Each roller of a sliding door turns on one of these, fixed to a steel hanger plate. Datum: the plate's roller face.

The plate is 5 mm thick with an 8.1 mm hole, countersunk to 12 mm at 90 degrees on its far side. The door lies there, so nothing may stand out. The roller is a 698 bearing (bore 8, width 6, inner ring 11.5 across) in a plastic tyre 9 wide. The bearing's middle must sit 11.5 from the plate. A 2 mm spacer ring and a DIN 6799 size 7 clip, 0.9 thick, hold it on; the clip must sit outside the tyre and go on from the side.

The axle is fixed first and the roller follows. It carries 220 N all its life and about 1400 N for an instant when a door is slammed. Quantity: 80,000 a year.

Fixing the axle before the roller goes on allows riveting: the shank's end is spread into the countersink and ends flush. That asks for a soft steel and a shoulder to press on, so the axle is cold headed from C10C, with the clip groove rolled in, and zinc plated.

The shoulder is a collar 8.5 mm long, which puts the middle of the 6 mm bearing at 11.5 mm. At 11 mm diameter it touches only the inner ring. The shank is 7.95 mm. The groove starts at 16.55 mm, behind bearing and spacer, so the clip clears the tyre's face at 16 mm. Another 2 mm of shank backs the groove.

In a slam the shank beyond the collar bends with 1400 N × 3 mm, 85 MPa. At the plate the collar's edge turns 1400 N × 11.5 mm into a pull of 2.9 kN on the shank, about 60 MPa.

The model, in CadQuery:

```python
"""Axle."""

import cadquery as cq

EDGE_R = 0.5
DOOR_Y = [-8, -47]
TRACK_Y = [8.5, 44.5]
BEARING_W = 6
CLIP_GROOVE = 7
CLIP_T = 0.9
CLIP_PLAY = 0.05
SPACER_L = 2
HANGER_T = 5
AXLE_D = 7.95
AXLE_END = 2
COLLAR_D = 11
RIVET_D = 12
COLLAR_L = TRACK_Y[0] - BEARING_W / 2 - DOOR_Y[0] - HANGER_T
CLIP_Z = COLLAR_L + BEARING_W + SPACER_L + CLIP_PLAY


def make_turned(*outline):
    """A piece of revolution from (radius, z) points."""
    return (
        cq.Workplane("XZ")
        .polyline([(0, outline[0][1]), *outline, (0, outline[-1][1])])
        .close()
        .revolve(360, (0, 0, 0), (0, 1, 0))
    )


def make_stud(*outline):
    """As riveted into a hanger, whose face is z = 0; the outline goes on from the collar's edge."""
    return make_turned((RIVET_D / 2, -HANGER_T), (AXLE_D / 2, (RIVET_D - AXLE_D) / 2 - HANGER_T), (AXLE_D / 2, 0), (COLLAR_D / 2, 0), *outline)


def axle_outline():
    r, groove = AXLE_D / 2, CLIP_Z + CLIP_T + CLIP_PLAY
    return [(COLLAR_D / 2, COLLAR_L), (r, COLLAR_L), (r, CLIP_Z), (CLIP_GROOVE / 2, CLIP_Z), (CLIP_GROOVE / 2, groove), (r, groove),
            (r, groove + AXLE_END - EDGE_R), (r - EDGE_R, groove + AXLE_END)]


result = make_stud(*axle_outline())
```
